The bottom of a sealed, oil-filled transformer tank needs a floor and the lower part of both long sides. 200 are needed a year.

Datum: underside of the floor, centre of the tank.
- Outside width 550 mm. Two flat end plates close it, with their inner faces 1508 mm apart.
- Thin corrugated walls lap the outside of the long sides from 240 to 250 mm up and are welded there.
- Two skids are welded under the floor and leave 610 mm of it unsupported between them.
- Four pins for the core's feet stand on the floor at x ±410, y ±215; the core and coils weigh about 3 t.
- Separate bars and knees brace the sides.
- In the pressure test the floor sees 48 kPa: 35 at the cover and 13 from the oil's height.
- It must stay oil-tight. Indoor air outside, hot mineral oil inside.

Oil-tightness decides the form: every seam is a possible leak. One S235 blank folded twice into a trough has no seam where floor meets sides, which leaves only the ends and the wall laps to weld.

Thickness follows from the floor. Taken as a strip held at both folds, 538 mm across, it bends to 0.048 × 538²/(2 × 6²) = 193 MPa at 6 mm. At 5 mm the same sum gives 278 MPa, above the steel's 235 MPa yield.

The folds have a 10 mm inside radius. The trough is 1508 long, so it fits between the end plates, and its sides rise 250 mm to give the corrugated walls their full 10 mm lap. It carries no holes: pins, skids and braces are all welded on, so nothing pierces the oil space. Paint follows welding.

CAD program (OpenSCAD, mm):

```openscad
// Pan. The trough that is floor and lower long sides.

$fn = 96;

TANK_L = 1520;  // over both end plates, each PAN_T thick
TANK_W = 550;
PAN_T = 6;
PAN_BEND = 10;
PAN_H = 250;

// Rectangle standing on y = 0, with its two lower corners rounded
module round_bottom(w, h, r) {
    hull() {
        for (side = [-1, 1])
            translate([side * (w / 2 - r), r])
                circle(r);
        translate([-w / 2, r])
            square([w, h - r]);
    }
}

module section() {
    difference() {
        round_bottom(TANK_W, PAN_H, PAN_BEND + PAN_T);
        translate([0, PAN_T])
            round_bottom(TANK_W - 2 * PAN_T, PAN_H, PAN_BEND);
    }
}

rotate([90, 0, 90])
    linear_extrude(height = TANK_L - 2 * PAN_T, center = true)
        section();
```
